- Drives a rubber track with steel cores on a mobile robot, in mud and grit.
- Track: pitch 70.5 mm, belt 21.4 thick, cords 6.2 below its inner face. One window per pitch, 38 along and 18 across.
- Two rows of guide horns stand 10 mm each side of the track's middle.
- The robot's speed and torque are set for ten teeth.
- Hub: flange 138 in diameter, spigot 59.94, eight M6 threads on a 122 mm circle. The sprocket is centred on the track.
- Peak torque 280 N m, either way, or 2,500 N in the track.
- Wears, so a dealer must be able to change it from outside.
- 200 a year.

Ten teeth at 70.5 mm put the cords on a radius of 112.2 mm. With the cords 6.2 mm inside the belt, the rim that carries it has a radius of 106 mm. The teeth reach 131 mm, right through the belt, and taper from 28 to 17 mm so that they enter and leave a 38 mm window freely.

A flat disc is enough. At 12.7 mm thick it has 2.6 mm each side in the window. If one tooth took the whole 2,500 N at its tip, 62 N m on its root would give 38 MPa. Wear against the steel cores decides the material: 42CrMo4, laser-cut and then hardened. The 60 mm bore is ground afterwards, since hardening moves it.

Eight 6.6 mm holes match the hub, so the disc comes off outward. Eight curved slots outside the bolts take out weight and leave the rim 17 mm of solid metal. Eight 16 mm holes lie just inside the bolt circle, between the bolts.

The part in build123d (millimetres):

```python
"""Sprocket."""

import math
from build123d import *

DISC = 12.7
CLEAR = {3: 3.4, 4: 4.5, 5: 5.5, 6: 6.6, 8: 9, 10: 10.5, 12: 13.5}  # clearance holes, ISO 273
TEETH, ROOT_R, TIP_R, TOOTH_ROOT, TOOTH_TIP = 10, 106, 131, 28, 17
SPOKES, SLOT_R, SLOT_ANGLE, SLOT_W, LIGHT_R, LIGHT_D, BOLT_R, PILOT_D = 8, 80, 17, 18, 51, 16, 61, 60


def on_circle(r, degrees):
    return r * math.cos(math.radians(degrees)), r * math.sin(math.radians(degrees))


def hub_bolts():
    return [on_circle(BOLT_R, 360 * (k + 0.5) / SPOKES) for k in range(SPOKES)]


with BuildPart() as sprocket:
    with BuildSketch() as sketch:
        Circle(ROOT_R)
        root = math.sqrt(ROOT_R**2 - (TOOTH_ROOT / 2) ** 2) - 1
        with BuildSketch(mode=Mode.PRIVATE) as tooth:
            with BuildLine():
                ThreePointArc((root, TOOTH_ROOT / 2), ((root + TIP_R) / 2, (TOOTH_ROOT + TOOTH_TIP) / 4 + 1.2), (TIP_R, TOOTH_TIP / 2))
                Line((TIP_R, TOOTH_TIP / 2), (TIP_R, 0))
                Line((root, TOOTH_ROOT / 2), (root, 0))
                mirror(about=Plane.XZ)
            make_face()
            fillet([v for v in tooth.vertices().group_by(Axis.X)[-1] if abs(v.Y) > 1], 4)
        with PolarLocations(0, TEETH, 90):
            add(tooth.sketch)
        fillet([v for v in sketch.vertices() if abs(math.hypot(v.X, v.Y) - ROOT_R) < 0.01 and abs(v.Y) > 0.01], 3)
        for k in range(SPOKES):
            SlotArc(Edge.make_three_point_arc(*(on_circle(SLOT_R, 360 * k / SPOKES + a * SLOT_ANGLE / 2) for a in (-1, 0, 1))), SLOT_W, mode=Mode.SUBTRACT)
        with PolarLocations(LIGHT_R, SPOKES):
            Circle(LIGHT_D / 2, mode=Mode.SUBTRACT)
        with Locations(hub_bolts()):
            Circle(CLEAR[6] / 2, mode=Mode.SUBTRACT)
        Circle(PILOT_D / 2, mode=Mode.SUBTRACT)
    extrude(amount=DISC)

result = sprocket.part
```
